A robot's wrist turns its drive round corners with mitre gears. Three of these gears sit on small hollow spindles; one design serves all three places. Distances are from the gear cone's apex.

- Mitre gear: bore 20 mm, from 20 to 38 mm, keyed. It pushes toward the bearings, and nothing else holds it on the apex side.
- A 1 mm shim, then two ball bearings 20 × 42 × 12, at 39 to 51 and 60 to 72 mm.
- Belt pulley, bore 20 mm, from 73.3 to 91.3 mm, keyed. In one place a keyed hub sits there instead, from 81.5 mm on.
- In one place a 12 mm shaft turns independently through the spindle, sealed at the gear end by a ring 12 × 16 × 3. In the other two a rubber cap in the spindle's bore keeps the grease in.
- Peak torque 2.8 N m, up to 4,300 rpm, in grease.
- 180 a year.

All bores are 20 mm, so the spindle is one plain diameter with a collar, and everything slides on from the same end. The collar, 24 mm across and 2 mm wide, stops the gear on the apex side. A circlip groove at 72 mm closes the stack behind the second bearing; another at 91.3 mm keeps the pulley on.

The through bore is 13 mm, which leaves 0.5 mm round the independent shaft, and it opens to 16 mm for 3 mm at the gear end for the seal. That makes the keyseats the thin places: they are cut only 1.9 mm deep, for low keys, and leave 1.6 mm of wall under them, and 1.0 mm between the gear's keyseat, which starts at 22 mm, and the seal's seat, which ends at 21 mm. I use 42CrMo4 there, although 2.8 N m stresses the plain tube by only about 2 MPa.

The piece is 77.3 mm long, drilled first, then turned against the tailstock so that both bearing seats run true. Grooves and keyseats follow.

CAD program (CadQuery, mm):

```python
"""Short spindle."""

import cadquery as cq

CIRCLIP = (19, 1.2)  # groove and thickness: DIN 471
KEY = (5, 3, 1.9)  # DIN 6885: wide, high, sunk; the thin tubes take one low key, and their hubs are broached to it
KEY_L = 14
LEAD = 0.5

MITRE_FRONT = 20
MITRE_BACK = 38
CARTRIDGE_END = 72
PULLEY_W = 18
INNER_BELT = CARTRIDGE_END + 1.3
BORE_SEAL = (12, 16, 3)
GEAR_KEY = (MITRE_FRONT + MITRE_BACK) / 2

START = MITRE_FRONT - 2
END = INNER_BELT + PULLEY_W + 4
COLLAR_R, SHAFT_R, BORE_R = 24 / 2, 20 / 2, 13 / 2
SEAL_R, SEAL_END = BORE_SEAL[1] / 2, START + BORE_SEAL[2]
STEP_LEAD = (SEAL_R - BORE_R) / 4

# Corners (r, z), with a lead-in on each edge that stands out
spindle = (
    cq.Workplane("XZ")
    .polyline([
        (COLLAR_R - LEAD, START),
        (COLLAR_R, START + LEAD),
        (COLLAR_R, MITRE_FRONT - LEAD),
        (COLLAR_R - LEAD, MITRE_FRONT),
        (SHAFT_R, MITRE_FRONT),
        (SHAFT_R, END - LEAD),
        (SHAFT_R - LEAD, END),
        (BORE_R + LEAD, END),
        (BORE_R, END - LEAD),
        (BORE_R, SEAL_END + STEP_LEAD),
        (BORE_R + STEP_LEAD, SEAL_END),
        (SEAL_R, SEAL_END),
        (SEAL_R, START + LEAD),
        (SEAL_R + LEAD, START),
    ])
    .close()
    .revolve(360, (0, 0, 0), (0, 1, 0))
)

# Circlip grooves
for z in (CARTRIDGE_END, INNER_BELT + PULLEY_W):
    groove = (
        cq.Workplane("XY", origin=(0, 0, z))
        .circle(SHAFT_R + 1)
        .circle(CIRCLIP[0] / 2)
        .extrude(CIRCLIP[1] + 0.1)
    )
    spindle = spindle.cut(groove)

# Keyseats
for z in (GEAR_KEY, INNER_BELT + PULLEY_W / 2):
    key = (
        cq.Workplane("YZ", origin=(SHAFT_R - KEY[2], 0, z))
        .slot2D(KEY_L, KEY[0], 90)
        .extrude(KEY[1])
    )
    spindle = spindle.cut(key)

result = spindle
```
